In a power module a copper bridge carries the current off the top of a silicon thyristor chip. Soldered directly together, the two would tear the joint as the load cycles. A piece is needed between them.

- Chip: 12 mm square; datum at its centre. Its outer 0.8 mm blocks the voltage and must stay uncovered.
- Up to two wires are bonded to the chip, at (-4.6, -4.6) and (-4.6, -2.6). The bonding tool needs 1.8 mm clear from each centre, and it works after this piece is in place.
- The bridge lies flat above x = -2.2 to 4.5, over the chip's full width. It can be stepped for up to 1.5 mm of height.
- It is soldered on both faces.
- Current 180 A RMS; temperature swings of about 100 K.
- Two per module, 400,000 a year.

The piece must expand nearly like silicon yet conduct well. Molybdenum grows about 5 ppm/K, against 3 for silicon and 17 for copper. At 5 mm from the centre, a 100 K swing shifts copper on silicon by 7 µm, but molybdenum by only 1 µm. The larger mismatch moves up to the bridge's joint, away from the chip.

It is 10 mm square, which leaves 1 mm of the chip's rim free, and 1 mm thick. One corner is cut out, 2.8 x 4.4 mm, so its edges stand at least 2 mm from the centres of both wire bonds and the tool can get in. About 87 mm² remains to carry the current.

Blanking from strip suits a flat piece at 400,000 a year. Corners have 0.5 mm radii, and the inner one does not start a crack in this brittle metal. Solder does not wet bare molybdenum, so it is nickel plated.

The part in FreeCAD (millimetres):

```python
"""Buffer. x and y run from the chip's centre, z from the underside of the chip, which is 0.4 thick."""

import FreeCAD as App
import Part
from FreeCAD import Vector

CHIP_T = 0.4
BUFFER, BUFFER_T, NOTCH_AT, NOTCH_Y = 10, 1, 2.2, 0.6  # the notch leaves the bonding wedge 2 of room
CUT_R = 0.5


def buffer_outline():
    edge = BUFFER / 2
    return [(edge, -edge), (edge, edge), (-edge, edge), (-edge, -NOTCH_Y), (-NOTCH_AT, -NOTCH_Y), (-NOTCH_AT, -edge)]


points = [Vector(x, y, CHIP_T) for x, y in buffer_outline()]
plan = Part.Face(Part.makePolygon(points + points[:1]))
buffer = plan.extrude(Vector(0, 0, BUFFER_T))
upright = [e for e in buffer.Edges if e.BoundBox.ZLength > BUFFER_T / 2]
buffer = buffer.makeFillet(CUT_R, upright)

result = buffer
Part.show(result)
```
